Small shears cut the weft at each edge of a loom's cloth, 771 times a minute in three shifts. Design the fixed half. Sizes are in mm from the pivot axis: y to the rear, z up, x from the shearing plane toward the moving blade.
- It stands on a bar whose top is at z 2 and whose rear face is at y −45; the edge between them is rounded to 2. M8 threads lie at x −9, y −90 and −60.
- The moving blade, 6 thick, is pressed against the shearing plane with 70 N. It turns on a shoulder screw, thread M6 x 6.
- At rest, the blade's flat tail (y −37 to −9) must be stopped at z −6.
- A return spring 10 in diameter pushes the blade rearward from y −29, along x 3, z −30.
- The weft crosses at y 61, z 2.
- Neighbours leave x −23 to 15 free. From y 54 rearward the reed swings in at every beat-up, and leaves only x −6 to 12.
- Make 800 a year.

At 771 x 60 x 24 = 1.1 million cuts a day, the edge must be hard, so the body is tool steel O1, hardened and then ground on its shearing face. Foot, blade and spring seat lie in different planes, which a flat cut plate could not give; it is milled from flat bar.

The edge lies level at z 0 and runs from y 20 to 65. It is thus 2 mm under the weft and reaches 4 past it. Below it the nose deepens from 8 at the tip to 12.

The blade plate is 7 thick, enough for the pivot screw's 6 of thread. At the nose that is too thick: its outer face, at x −7, strikes the reed by 1 at beat-up. From y 50 to the tip, 2 must be milled off that face; the 5 that remain clear the reed by 1. The foot, 21 wide and 12 thick, takes both M8 screws.

A leg hangs down behind the bar with 3 to spare. Its widened block crosses the shearing plane: its top at z −6 stops the blade's tail, and a pocket 10.5 wide and 4 deep holds the spring.

CAD program (FreeCAD, mm):

```python
"""Cutter body. The fixed blade with its foot; its origin lies on the pivot, in the moving blade's middle."""

import math
import FreeCAD as App
import Part
from FreeCAD import Vector

TEMPLE_BOLTS = (245, 275)
CUTTER_PIVOT = (335, 918)
CUTTER_SCREWS = [(-12, y) for y in TEMPLE_BOLTS]
BLADE_HALF = 3
CUTTER_SPRING, SPRING_SEATS = (0, -30), (-29, -3)  # its axis in (x, z) and its ends in y, from the pivot

CLEAR = {3: 3.2, 4: 4.5, 5: 5.5, 6: 6.6, 8: 9, 10: 11, 12: 13.5, 16: 17.5}


def outline(x, points):
    """A polygon through (y, z) or (y, z, corner radius), in the plane at x."""
    spots, runs = [Vector(x, p[0], p[1]) for p in points], []
    for k, (point, spot) in enumerate(zip(points, spots)):
        run = [spot]
        if len(point) > 2:
            radius = point[2]
            back = (spots[k - 1] - spot).normalize()
            ahead = (spots[(k + 1) % len(spots)] - spot).normalize()
            half = back.getAngle(ahead) / 2
            inward = (back + ahead).normalize()
            reach = radius / math.tan(half)
            run = [spot + back * reach, spot + inward * (radius / math.sin(half) - radius), spot + ahead * reach]
        runs.append(run)
    edges = []
    for run, following in zip(runs, runs[1:] + runs[:1]):
        if len(run) == 3:
            edges.append(Part.Arc(*run).toShape())
        edges.append(Part.LineSegment(run[-1], following[0]).toShape())
    return Part.Face(Part.Wire(edges))


def block(x0, x1, y0, y1, z0, z1):
    return Part.makeBox(x1 - x0, y1 - y0, z1 - z0, Vector(x0, y0, z0))


blade = outline(-10, [(-100, 2), (-42, 2, 4), (-42, -38), (-25, -38), (-25, -20, 4), (12, -20, 5), (25, -12, 6), (65, -8), (65, 0), (18, 0, 4), (10, 14, 3), (-100, 14)]).extrude(Vector(10 - BLADE_HALF, 0, 0))
foot = block(-24, -BLADE_HALF, -100, -47, 2, 14)
seat = block(-4, 7, -42, -25, -38, -6)  # spring seat and stop
body = blade.fuse([foot, seat]).removeSplitter()

bores = [
    Part.makeCylinder(10.5 / 2, -20 - SPRING_SEATS[0], Vector(CUTTER_SPRING[0], SPRING_SEATS[0], CUTTER_SPRING[1]), Vector(0, 1, 0)),
    Part.makeCylinder(6 / 2, 10 - BLADE_HALF, Vector(-10, 0, 0), Vector(1, 0, 0)),
]
for x, y in CUTTER_SCREWS:
    bores.append(Part.makeCylinder(CLEAR[8] / 2, 14 - 2, Vector(x, y - CUTTER_PIVOT[0], 2)))

result = body.cut(bores).removeSplitter()
Part.show(result)
```
